This upright wall closes the right side of a driverless carrier's front box. Distances run forward from the rear face of the box's bulkhead, heights from the floor. The wall meets the bulkhead, a floor plate at 34 to 42 mm, which starts 170 mm forward, and a castor bridge at 175 to 185 mm; the lid's underside is at 245 mm, and the box ends 290 mm forward. A laser scanner stands 275 mm forward and looks out sideways between heights of 50 and 92 mm. The wall also carries a corner block on two M6 screws at (163, 80) and (149, 40), an ultrasonic sensor with a 16 mm snout at (94, 75) and M4 screws 15 mm above and below it, and an antenna with an M16 thread at (70, 140). The castor swivels 158 mm forward, its wheels trail by 75 mm, and it puts up to 4 kN into the wall. Twenty are needed a year.

The wall is a bracket for several devices and a shear plate for the castor, so one flat piece does both. It is laser-cut from 8 mm S355 and welded in.

Strength is no issue: with the castor's wheels swung forward, 4 kN x 233 mm on a section 220 mm deep and 8 mm thick gives about 14 MPa. The thickness mainly gives the M6 screws 8 mm of thread, so the block needs no nuts.

The lower front corner is cut away up to a height of 100 mm and back to 210 mm forward. That leaves 8 mm above the scanner's window and opens its view to the side. The sensor gets a 16.5 mm hole and two holes for M4 threads, the antenna a 16.2 mm hole. All holes are cut or marked with the outline, which fixes their places relative to each other. Grinding breaks the edges that a hand meets.

The model, in build123d:

```python
"""Right front wall. The right side wall of the front box carries an antenna.
x runs to the rear, and the rear face of the bulkhead lies at x = -1450; y is the height above the floor; the wall's outer face is z = 0."""

from build123d import *

ENDS = (-1, 1)  # below, above
PLATE = 8
DECK_T = 5
END_TOP = 250
LID_UNDER = END_TOP - DECK_T
BULKHEAD_Y = 1450
BOX_Z0 = 25
SLOT_Z = 95
FRONT_CHEEK_Y = -1740
FRONT_SLOT_Y = -1660
SOCKET_HOLE = 16.2
BLOCK_HOLES = ((-1613, 80), (-1599, 40))
GAP_SNOUT = 16
GAP_HOLES = 30
GAP_Z = 75
FRONT_GAP_Y = -1544
SIDE_ANTENNA_AT = (-1520, 140)


def span(x0, x1, y0, y1, mode=Mode.ADD):
    with Locations(((x0 + x1) / 2, (y0 + y1) / 2)):
        Rectangle(abs(x1 - x0), abs(y1 - y0), mode=mode)


def pierce(d, spots):
    with Locations(*spots):
        Circle(d / 2, mode=Mode.SUBTRACT)


def bore(d, plane, spots, depth, both=False):
    """Holes from a plane down into the piece in hand."""
    for spot in spots:
        with Locations(plane.location * Pos(*spot, 0 if both else -depth / 2)):
            Cylinder(d / 2, depth * (1 + both), mode=Mode.SUBTRACT)


GAP_SPOTS = [(0, e * GAP_HOLES / 2) for e in ENDS]


def make_front_side_wall():
    with BuildPart() as wall:
        with BuildSketch():
            span(FRONT_CHEEK_Y, -BULKHEAD_Y, BOX_Z0, LID_UNDER)
            span(FRONT_CHEEK_Y, FRONT_SLOT_Y, BOX_Z0, SLOT_Z + 5, Mode.SUBTRACT)
            pierce(6, BLOCK_HOLES)
            pierce(GAP_SNOUT + 0.5, [(FRONT_GAP_Y, GAP_Z)])  # behind the corner block
            pierce(4, [(FRONT_GAP_Y, GAP_Z + z) for _, z in GAP_SPOTS])
        extrude(amount=PLATE)
    return wall.part


blank = make_front_side_wall()
with BuildPart() as wall:
    add(blank)
    bore(SOCKET_HOLE, Plane.XY, [SIDE_ANTENNA_AT], PLATE, both=True)

result = wall.part
```
